- Holds one gear motor and one wheel's axle on the floor plate of a small cart. Six a year.
- Datum: the gearbox's flange face; the axle is 31 mm above the plate.
- Gearbox, inboard: 42 mm across, pilot 25 × 2.5, four M4 threads on a 32 mm circle.
- Stub axle, outboard: its 24.97 mm pilot comes 3 mm back into the same bore, its seat is 6 mm outboard of the datum, and its screws pass through to the gearbox.
- Floor plate, 4 mm: M5 clearance holes 8 and 26 mm inboard and 22 mm either side of the axle. Between them, 17 mm inboard, a 4.02 mm hole and slot for locating pins.
- A board carrier rests 60 mm above the plate, with M3 screws 3 mm outboard of the datum and 20 mm either side of the axle.
- Load: up to 392 N upward at the wheel, 29 mm outboard; 4 N m of drive torque.

The job needs an upright face and a foot at right angles, which stock angle already has. I saw 60 mm from 40 × 60 × 6 angle in 6061 and drill it in a jig.

The foot points inboard, under the gearbox. The gearbox's underside is 10 mm above the plate, so a 6 mm foot leaves 4 mm. It is also thick enough for through-tapped M5 holes, so the screws come up from below.

At the upright's root the wheel's load acts 26 mm out: 392 × 26 / 360 mm³ = 28 MPa. The foot bends harder at the screws nearer the wheel, 37 mm from the load, where two M5 holes come off its width: 392 × 37 / 300 mm³ = 48 MPa. Both are far below yield.

One reamed 25 mm bore takes both pilots, 2.5 + 3 mm of its 6 mm, so gearbox and axle share a centre. Two reamed 4 mm holes take pressed dowels that set the wheel's direction; the screws only clamp. The top edge has two M3 threads for the board carrier.

The part in CadQuery (millimetres):

```python
"""Drive bracket. The origin is at the heel, on the floor plate and under the axle; y runs inboard and z up. The gearbox's flange face, the datum, is at y = 6."""

import math
import cadquery as cq

FLOOR_Z, FLOOR_T = 15, 4
BED_Z = FLOOR_Z + FLOOR_T
WHEEL_D = 100
GEAR_PILOT = 25
GEAR_PCD = 32
BRACKET = (40, 60, 6, 60)  # foot, upright, wall, length
BRACKET_FEET, BRACKET_DOWELS, BRACKET_DOWEL_D = [(x, y) for x in (-22, 22) for y in (14, 32)], [(-22, 23), (22, 23)], 4
CARRIER_SCREW = 20
PITCH = {2.5: 0.45, 3: 0.5, 4: 0.7, 5: 0.8, 6: 1, 8: 1.25, 10: 1, 12: 1.5}
CLEARANCE = {2.5: 2.9, 3: 3.4, 4: 4.5, 5: 5.5, 6: 6.6, 8: 9}
SIDES = (-1, 1)


def angle_bar(foot, upright, wall, length):
    """A length of aluminium angle along x, its heel at the origin."""
    return (
        cq.Workplane("YZ")
        .polyline([(0, 0), (foot, 0), (foot, wall), (wall, wall), (wall, upright), (0, upright)])
        .close()
        .extrude(length / 2, both=True)
    )


def tapped(piece, points, m, depth):
    """Blind tapped holes, drilled three pitches deeper than their thread."""
    return piece.pushPoints(points).cboreHole(round(m - PITCH[m], 1), m, depth, depth + 3 * PITCH[m])


AXLE_HIGH = WHEEL_D / 2 - BED_Z
foot, upright, wall, length = BRACKET
bolt_pitch = GEAR_PCD / math.sqrt(2)

bracket = angle_bar(*BRACKET)

# gearbox pilot and screws, through the upright
bracket = (
    bracket.copyWorkplane(cq.Workplane("XZ", origin=(0, 0, AXLE_HIGH)))
    .pushPoints([(0, 0)])
    .hole(GEAR_PILOT, wall)
    .rarray(bolt_pitch, bolt_pitch, 2, 2)
    .hole(CLEARANCE[4], wall)
)

# M5 threads and dowels, through the foot
bracket = (
    bracket.copyWorkplane(cq.Workplane("XY", origin=(0, 0, wall)))
    .pushPoints(BRACKET_FEET)
    .hole(5, wall)
    .pushPoints(BRACKET_DOWELS)
    .hole(BRACKET_DOWEL_D, wall)
)

# M3 carrier screws, down into the top of the upright
top = bracket.copyWorkplane(cq.Workplane("XY", origin=(0, wall / 2, upright)))
result = tapped(top, [(s * CARRIER_SCREW, 0) for s in SIDES], 3, 7)
```
